Laboratory staff change the head of a bench pump by hand, and two screws hold it. Measure from the head's front face.

1. The screw passes through 66 mm of plastic housing, in a hole that narrows to 4.4 mm.
2. Behind it is an aluminium plate, 6.35 mm thick, with an M4 thread right through. Nothing may stick out behind the plate.
3. Dowels take the torque. Leaning on the head pulls each screw with about 60 N.
4. Fingers tighten it to about 0.5 N m; a screwdriver must also fit, for one that is stuck.
5. It is wiped with water and ethanol.

We need 4,000 a year.

The head holds as much steel as 56 mm of 4 mm wire, 14 times the wire's diameter, and two blows of cold heading gather only about 4.5. So the screw is turned from 9 mm bar on a sliding-head lathe, which suits 4,000 a year. The bar is stainless steel 303, left bright, and the thread is cut.

The length under the head is 71.5 mm: 66 through the housing and 5.5 into the plate, which stops 0.85 mm short of its back. Only the last 12 mm are threaded. The 4 mm shank has room in the narrowest part of the hole.

For fingers the head is 9 mm across and 11 mm high, with a straight knurl of 24 grooves. A slot 1.2 mm wide and 2 mm deep takes the screwdriver. At 0.5 N m the screw clamps with roughly 500 / (0.2 x 4) = 625 N, well over the 60 N pull. Blackened carbon steel would rust here, since ethanol strips its oil and no cloth reaches the thread; stainless steel 303 stands the wiping. A little grease keeps its thread from seizing in the aluminium. The model below notes the bar, the finish, the thread and its grease, and draws the thread plain.

The part in OpenSCAD (millimetres):

```openscad
// Mounting screw. Turned from 9 mm bar, stainless steel 303, left bright.
// The last 12 mm of the shank have a cut M4 thread, drawn plain; grease it.

$fn = 96;

THUMB_L = 71.5;
THUMB_HEAD = [9, 11];   // diameter, height
THUMB_SLOT = [1.2, 2];  // width, depth
SHANK_R = 2;
CHAMFER = 0.5;
KNURL = 0.25;
KNURL_COUNT = 24;
eps = 0.01;

module blank() {
    head_r = THUMB_HEAD[0] / 2;
    head_h = THUMB_HEAD[1];
    rotate_extrude()
        polygon([
            [0, -THUMB_L],
            [SHANK_R - CHAMFER, -THUMB_L],
            [SHANK_R, -THUMB_L + CHAMFER],
            [SHANK_R, 0],
            [head_r, 0],
            [head_r, head_h - CHAMFER],
            [head_r - CHAMFER, head_h],
            [0, head_h]
        ]);
}

module slot() {
    translate([-THUMB_HEAD[0] / 2 - eps, -THUMB_SLOT[0] / 2, THUMB_HEAD[1] - THUMB_SLOT[1]])
        cube([THUMB_HEAD[0] + 2 * eps, THUMB_SLOT[0], THUMB_SLOT[1] + eps]);
}

// straight knurl
module knurl() {
    for (i = [0 : KNURL_COUNT - 1])
        rotate([0, 0, 7.5 + i * 360 / KNURL_COUNT])
            translate([THUMB_HEAD[0] / 2, 0, -eps])
                rotate([0, 0, 45])
                    linear_extrude(THUMB_HEAD[1] + 2 * eps)
                        square(KNURL, center = true);
}

difference() {
    blank();
    slot();
    knurl();
}
```
